- Closes the tail end of an open linear axis and carries the far bearing of its ball screw. 6,000 a year.
- Datum: sole of the rail (z = 0), its middle (y = 0), its end face (x = 0, outward positive).
- Rail end: steel U, 86 wide; walls from y = 32 to 43, up to z = 35. A ball groove at z = 23 cuts each wall out to y = 34.3.
- Screw axis at z = 31. The bearing, 26 x 8, sits on the screw from x = 3 to 11 with a 1 mm circlip outside it. The screw ends at x = 13.5 and grows inward or outward by a few tenths.
- A rubber bumper strikes at y = -17.5, z = 39 with up to 6.5 kN. The carriage then overruns by up to 5 mm, and four 4.5 mm screw heads at y = ±24.5, z = 30.5 and y = ±18.5, z = 17 come 2.5 mm past the end plate's inner face.
- A grease nipple, 7 across flats, at y = 17.5, z = 39 must be reached from outside. It stands 3 mm beyond the bumper, so in an overrun it comes up to 8 mm past the plate's inner face.
- An optional cover rests at z = 62 on two M4 screws, 36 apart.

The plate must hold a bearing in line, yet let it slide. I mill it from 6061-T6 and anodise it black. The 26 H7 seat starts behind a 2 mm lip, which leaves the bearing 1 mm to move inward. At 14 mm thick the plate also reaches 0.5 mm past the screw's end.

Two 4 mm dowels at z = 17 set the position, one in a hole and one in a slot, so their distance needn't match exactly. Four M5 screws at z = 7 and 29.5 hold the plate. All lie at y = ±37, clear of the ball groove.

The bumper strikes above the upper screws. Turning about the bottom edge, the plate loads that pair with about 1.26 × 6.5 = 8.2 kN, three quarters of it on the nearer M5, which holds.

Four blind holes, 5.5 wide and 3 deep, take the screw heads in an overrun. A 9 mm hole lets nipple and grease gun through. The bottom edge stays 0.5 mm above the sole, so that only the rail touches the machine.

The part in FreeCAD (millimetres):

```python
"""End plate."""

from math import radians, tan
import FreeCAD as App
import Part
from FreeCAD import Vector

UP = (0, 0, 1)
TAIL = (1, 0, 0)
MOTOR = (-1, 0, 0)
SIDES = (1, -1)
PITCH = {2: 0.4, 2.5: 0.45, 3: 0.5, 4: 0.7, 5: 0.8, 6: 1}
CLEARANCE = {2: 2.4, 2.5: 3, 3: 3.4, 4: 4.5, 5: 5.5, 6: 7, 8: 9}
DRILL_POINT = 140
EDGE = 0.5  # lead-ins and broken edges
DOWEL_D = 4
DOWEL_L = 12
DOWEL_WAY, DOWEL_SLOT_L, MOUTH = DOWEL_L / 2 + 1, 5, 0.3  # the plate takes one pin in an H7 hole and the other in an H7 slot
TAIL_BEARING = (10, 26, 8)  # 6000: a push fit between shoulder and circlip, and floating in its seat
TAIL_SEAT_D = TAIL_BEARING[1]
RAIL_W = 86
AXIS_Z = 31
END_BOTTOM, END_TOP = 0.5, 62  # the plate stands clear of the mounting face
END_CORNER_R = 1
END_PLATE_T = 14
END_LIP = 2
END_LIP_D = 18
END_HOLE_Y = 37
END_SCREWS = [(s * END_HOLE_Y, z) for s in SIDES for z in (7, 29.5)]
END_DOWELS = [(s * END_HOLE_Y, 17) for s in SIDES]
END_ENGAGED = 8
END_SCREW_L = 16
LID_OPTION_Y, NIPPLE_WAY_D = 18, 9
CAP_HEAD_WAY_D = 5.5
CAP_HEAD_WAY = 3
PORTS = [(s * 17.5, 39) for s in SIDES]
CAP_SCREWS = [(s * y, z) for y, z in ((24.5, 30.5), (18.5, 17)) for s in SIDES]  # the carriage's screws, whose heads enter the plate in an overrun


def at_x(x, places):
    return [(x, y, z) for y, z in places]


class Holes:
    """Like holes in one face."""

    def __init__(self, kind, d, depth, way, at, through=False, head=(), mouth=MOUTH):
        self.kind = kind  # drill, ream or tap
        self.d = d
        self.depth = depth  # from the face
        self.way = way  # out of the face
        self.at = at
        self.through = through
        self.head = head  # counterbore: diameter, depth
        self.mouth = mouth  # chamfer or countersink, a side

    @property
    def drill_d(self):
        return round(self.d, 1) - {"drill": 0, "ream": 0.2, "tap": PITCH.get(self.d)}[self.kind]

    @property
    def drill_depth(self):
        return self.depth + {"drill": 0, "ream": 1, "tap": 3 * PITCH.get(self.d, 0)}[self.kind]


END_PLATE_HOLES = [
    Holes("drill", CLEARANCE[5], END_PLATE_T, TAIL, at_x(END_PLATE_T, END_SCREWS), True, (9, END_PLATE_T - END_SCREW_L + END_ENGAGED), 0),
    Holes("ream", DOWEL_D, DOWEL_WAY, MOTOR, at_x(0, END_DOWELS[:1])),
    Holes("drill", CAP_HEAD_WAY_D, CAP_HEAD_WAY, MOTOR, at_x(0, CAP_SCREWS), mouth=0),
    Holes("drill", NIPPLE_WAY_D, END_PLATE_T, TAIL, at_x(END_PLATE_T, PORTS[:1]), True),  # takes the nipple, and lets the grease gun reach it
    Holes("tap", 4, 8, UP, [(9, s * LID_OPTION_Y, END_TOP) for s in SIDES], mouth=1.2)]
END_SLOT = Vector(0, *END_DOWELS[1])


def turned(profile):
    """A solid of revolution about z from (radius, z) corners."""
    points = [Vector(r, 0, z) for r, z in profile]
    face = Part.Face(Part.makePolygon(points + points[:1]))
    return face.revolve(Vector(0, 0, 0), Vector(0, 0, 1), 360)


def placed(shape, at, way):
    """A copy with its origin at a point and its z axis along way."""
    turn = App.Rotation(Vector(0, 0, 1), Vector(*way))
    return shape.transformed(App.Placement(Vector(*at), turn).toMatrix())


def drill(body, *patterns):
    """Cuts hole patterns into a body."""
    for holes in patterns:
        r, core = holes.d / 2, holes.drill_d / 2
        top = holes.head[0] / 2 if holes.head else r
        profile = [(0, 0), (top + holes.mouth, 0), (top, -holes.mouth)]
        if holes.head:
            profile += [(top, -holes.head[1]), (r, -holes.head[1])]
        profile.append((r, -holes.depth))
        if holes.through:
            profile.append((0, -holes.depth))
        else:
            profile += [(core, -holes.depth), (core, -holes.drill_depth), (0, -holes.drill_depth - core / tan(radians(DRILL_POINT / 2)))]
        cutter = turned(list(dict.fromkeys(profile)))
        for at in holes.at:
            body = body.cut(placed(cutter, at, holes.way))
    return body


def dowel_slot(body, at):
    """Cuts the slot for a second dowel: it points at the first, along y, so that the pins' distance needn't match."""
    r = DOWEL_D / 2
    half = DOWEL_SLOT_L / 2 - r
    a, b = at + Vector(0, -half, -r), at + Vector(0, half, -r)
    c, d = at + Vector(0, half, r), at + Vector(0, -half, r)
    wire = Part.Wire([
        Part.LineSegment(a, b).toShape(),
        Part.Arc(b, at + Vector(0, half + r, 0), c).toShape(),
        Part.LineSegment(c, d).toShape(),
        Part.Arc(d, at + Vector(0, -half - r, 0), a).toShape()])
    body = body.cut(Part.Face(wire).extrude(Vector(DOWEL_WAY, 0, 0)))
    rim = [e for e in body.Edges
           if abs(e.CenterOfMass.x - at.x) < 1e-4 and e.CenterOfMass.distanceToPoint(at) < DOWEL_SLOT_L / 2]
    return body.makeChamfer(MOUTH, rim)


def bore(body, z, steps):
    """Cuts a stepped bore along x at height z; steps are (diameter, x)."""
    cutter = turned([(0, steps[0][1]), *[(d / 2, x) for d, x in steps], (0, steps[-1][1])])
    return body.cut(placed(cutter, (0, 0, z), TAIL))


part = Part.makeBox(END_PLATE_T, RAIL_W, END_TOP - END_BOTTOM, Vector(0, -RAIL_W / 2, END_BOTTOM))
part = part.makeFillet(END_CORNER_R, [e for e in part.Edges if abs(e.CenterOfMass.x - END_PLATE_T / 2) < 1])
part = part.makeChamfer(EDGE, [e for e in part.Edges if abs(e.CenterOfMass.x - END_PLATE_T / 2) > 1])
part = bore(part, AXIS_Z, [(END_LIP_D, 0), (END_LIP_D, END_LIP), (TAIL_SEAT_D, END_LIP), (TAIL_SEAT_D, END_PLATE_T - EDGE),
                           (TAIL_SEAT_D + 2 * EDGE, END_PLATE_T)])
part = drill(part, *END_PLATE_HOLES)
part = dowel_slot(part, END_SLOT)

result = part
Part.show(result)
```
